If a solenoid is fired with no lever attached, its spring throws the plunger outward. This part catches it, and it can go in only after the plunger.

Distances run outward from the face that stops the plunger:
- It fits in the end of a brass guide tube, bore 23 mm, outside 24 mm, wall 0.5 mm. The tube ends at 4 mm, and that end sets the stopping position.
- A 19 mm steel shank slides through and can lean 0.2 mm off centre.
- A rubber buffer, about 22 mm outside and 19 mm inside, presses on the stopping face.
- A coil spring of 25 mm inside diameter moves round the tube.
- Knock: 0.69 J, averaging some 230 N through the buffer. A steady pull of 200 N is also possible.
- It must stay in for good. -40 to 120 °C.
- 20,000 a year.

The tube is too thin to thread, but it can be crimped. So the bush has a groove 2 mm wide and 0.4 mm deep, starting 1.2 mm from its stopping face, and the tube's wall is pressed into it. The pressed-in wall slopes and bears on the groove's edge, so its hold against the knock needs a test.

A flange 0.8 mm thick lands on the tube's end and sets the stopping face 4 mm inside. At 24 mm across it is flush with the tube and leaves the spring 0.5 mm a side.

The body is 22.9 mm, a slip fit in the tube. Its bore is 19.6 mm, 0.3 mm a side round the shank, so a leaning plunger still does not rub.

Free-cutting brass turns fast from tube, and all of it is made in one chucking and parted off. A chamfer at the inner end leads it in.

The part in build123d (millimetres):

```python
"""Stop bush. The plunger's outer stop, fitted after it: the flange sets the stroke, and the groove is the anvil of the liner's crimp."""

from build123d import *

lead_in = 0.4
liner_d = 24
liner_wall = 0.5
liner_play = 0.1  # on the diameter, between the bush and the liner, which is the brass guide tube
liner_bore = liner_d - 2 * liner_wall
shank_d = 19
bush_bore, bush_in, bush_flange_t, bush_edge = shank_d + 0.6, 4, 0.8, 0.2
bead_at, bead_w, bead_deep = 1.2, 2, 0.4  # the bush's groove
bush_d = liner_bore - liner_play


def outline(*corners):
    """A half section through (radius, z) corners; a third number rounds that corner."""
    with BuildSketch(Plane.XZ) as section:
        Polygon(*[c[:2] for c in corners], align=None)
        for r, z, radius in (c for c in corners if len(c) == 3):
            fillet(section.vertices().sort_by_distance((r, z, 0))[0], radius)
    return section.sketch


r, bore, flange, end = bush_d / 2, bush_bore / 2, liner_d / 2, bush_in + bush_flange_t
with BuildPart() as bush:
    revolve(outline((bore + bush_edge, 0), (r - lead_in, 0), (r, lead_in), (r, bead_at), (r - bead_deep, bead_at), (r - bead_deep, bead_at + bead_w), (r, bead_at + bead_w),
                    (r, bush_in), (flange, bush_in), (flange, end), (bore, end), (bore, bush_edge)), Axis.Z)

result = bush.part
```
